A picker's swinging head carries its valves on this tray: about 2 kg, turned 90 degrees to either side and stopped hard; 300 a year. Datum: swing axis and the head bracket's rear face, x rearward, z up. The bracket has M5 threads at y 50 and 70, z 28. A support's top face is z 45, with M4 clearance holes at x 132, y ±14. On top go a manifold (M4, x 62 and 186, y 56), ejector (M4, x 110 and 170, y -57), relay valve (M4, x 233, y ±10) and board (94 x 38 mm pattern, centre 132, -20, on M3 standoffs pressed into 4.2 mm holes). M16 glands pass at (228, -46) and (202, 14), hose stems up to 14 mm across at (168, 56), (214, 80) and (242, 80). The cover is 186 mm wide inside, centred on y 19, its sides leaning in 3 degrees; its lower edge, at z 47.5, runs from x 3 to 259, and ahead of x 52 its nose narrows to 98 mm outside; M4 screws enter at x 84 and 233, z 60.

Everything sits on one level, so a folded sheet does the job: 2 mm DC01, laser-cut with all its holes.

The rear half hangs free behind the support. Two side flanges with 19 mm of straight height stiffen it: 2 x 2 x 19³ / 12 = 2,290 mm⁴, against 119 mm⁴ for the flat sheet. They are folded to 93 degrees so that they lie along the cover's leaning sides and take its four screws. At the front, a tab folds down onto the bracket for the two M5 screws.

Clinch nuts take the manifold, support and cover screws, because nobody can hold a loose nut there once the valves are in. Ejector and relay valve have their own threads, so they get plain 4.5 mm holes. The front corner away from the tab is cut back to stay inside the cover's nose; beside the tab the sheet runs out past the nose, 0.5 mm below the cover's edge. The tray is tumbled and powder coated, with its threads masked.

The model, in CadQuery:

```python
"""Valve tray. x = 0 is 52 mm behind the bracket's rear face, and z = 0 is the tray's underside, 45 mm above the swing axis.
The heights given for the cover and the bracket's screws count from the swing axis."""

import math
import cadquery as cq

CLEAR = {3: 3.4, 4: 4.5, 5: 5.5, 6: 6.6, 8: 9}
CLINCH = {3: (4.2, 6.3, 1.5), 4: (5.4, 7.9, 2)}  # hole, body and height of the self-clinching nuts
BRACKET_X = (-84, -52)
TRAY_SCREWS = [(50, 28), (70, 28)]
TRAY_Z, TRAY_T = 45, 2
COVER_X = (-49, 207)
COVER_MID = 19
COVER_HALF = 95
COVER_Z = (47.5, 166)
COVER_WALL = 2
COVER_DRAFT = 3
COVER_NOSE_HALF = 49
COVER_SCREW_X = (32, 181)
COVER_SCREW_Z = 60
MANIFOLD_AT = (72, 56)
MANIFOLD_SCREWS = [(x, 0) for x in (-62, 62)]
EJECTOR_AT, EJECTOR_SCREWS = (88, -57), [(x, 0) for x in (-30, 30)]
SLOW_AT = (181, 0)
SLOW_SCREWS = [(0, y) for y in (-10, 10)]
HANGER_SCREWS = [(80, y) for y in (-14, 14)]
TRAY_GLANDS, TRAY_UNIONS = [(176, -46), (150, 14)], [(116, MANIFOLD_AT[1]), (162, 80), (190, 80)]
BOARD_EDGE = 5
BOARDS = {"control": (92, 92), "relay": (116, 156), "io": (104, 48), "pendant": (90, 66)}
IO_AT = (80, -20)


def bend_up(t, fold):
    """A flange (from, to, straight length, angle) on a blank that lies to the left of the fold. The inside radius is t."""
    p, q, length, angle = fold
    back = cq.Vector(*p) - cq.Vector(*q)
    outward = cq.Vector(0, 0, 1).cross(back)
    side = 1 if angle > 0 else -1
    centre = 2 * t if angle > 0 else -t
    turn = math.radians(abs(angle))

    def at(r, a, along=0):
        return (r * math.sin(a) + along * math.cos(a), centre - side * (r * math.cos(a) - along * math.sin(a)))

    return (
        cq.Workplane(cq.Plane(origin=(*q, 0), xDir=outward, normal=back))
        .moveTo(*at(2 * t, 0))
        .threePointArc(at(2 * t, turn / 2), at(2 * t, turn))
        .lineTo(*at(2 * t, turn, length))
        .lineTo(*at(t, turn, length))
        .lineTo(*at(t, turn))
        .threePointArc(at(t, turn / 2), at(t, 0))
        .close()
        .extrude(back.Length)
    )


TRAY_HALF = COVER_HALF - COVER_WALL - 2 * TRAY_T - 0.1
TRAY_FOLDS = [
    ((10, COVER_MID - TRAY_HALF), (195, COVER_MID - TRAY_HALF), 19, 90 + COVER_DRAFT),
    ((195, COVER_MID + TRAY_HALF), (10, COVER_MID + TRAY_HALF), 19, 90 + COVER_DRAFT),
    ((BRACKET_X[1] + 2 * TRAY_T, 79), (BRACKET_X[1] + 2 * TRAY_T, 41), 24, -90),
]


def about(centre, spots):
    return [(centre[0] + x, centre[1] + y) for x, y in spots]


def board_holes(name):
    w, h = BOARDS[name]
    return [(sx * (w / 2 - BOARD_EDGE), sy * (h / 2 - BOARD_EDGE)) for sx in (-1, 1) for sy in (-1, 1)]


low, high, nose, rear = COVER_MID - TRAY_HALF, COVER_MID + TRAY_HALF, BRACKET_X[1] + 2 * TRAY_T, COVER_X[1] - 3
part = (
    cq.Workplane("XY")
    .polyline([
        (10, low), (195, low), (195, low + 3), (rear, low + 3), (rear, high - 3), (195, high - 3),
        (195, high), (10, high), (10, high - 3), (-6, high - 3), (nose + 8, 79), (nose, 79), (nose, 41),
        (nose + 3, 41), (nose + 3, COVER_MID - COVER_NOSE_HALF + 3), (-3, low + 3), (10, low + 3),
    ])
    .close()
    .extrude(TRAY_T)
    .edges("|Z").edges(">X").fillet(4)
)
for fold in TRAY_FOLDS:
    part = part.union(bend_up(TRAY_T, fold))

for d, spots in (
    (CLINCH[4][0], about(MANIFOLD_AT, MANIFOLD_SCREWS) + HANGER_SCREWS),
    (CLEAR[4], about(EJECTOR_AT, EJECTOR_SCREWS) + about(SLOW_AT, SLOW_SCREWS)),
    (4.2, about(IO_AT, board_holes("io"))),
    (16.2, TRAY_GLANDS),
    (14.2, TRAY_UNIONS),
):
    part = part.cut(cq.Workplane("XY").pushPoints(spots).circle(d / 2).extrude(TRAY_T))

part = part.cut(
    cq.Workplane("YZ", origin=(BRACKET_X[1], 0, 0))
    .pushPoints([(y, z - TRAY_Z) for y, z in TRAY_SCREWS])
    .circle(CLEAR[5] / 2)
    .extrude(TRAY_T)
)

# the cover's screws stand square to its leaning sides
lean = math.radians(COVER_DRAFT)
seat = COVER_HALF - math.tan(lean) * (COVER_SCREW_Z - COVER_Z[0])
for s in (-1, 1):
    plane = cq.Plane(
        origin=(0, COVER_MID + s * seat, COVER_SCREW_Z - TRAY_Z),
        xDir=(1, 0, 0),
        normal=(0, s * math.cos(lean), math.sin(lean)),
    )
    part = part.cut(
        cq.Workplane(plane).pushPoints([(x, 0) for x in COVER_SCREW_X]).circle(CLINCH[4][0] / 2).extrude(-6)
    )

result = part
```
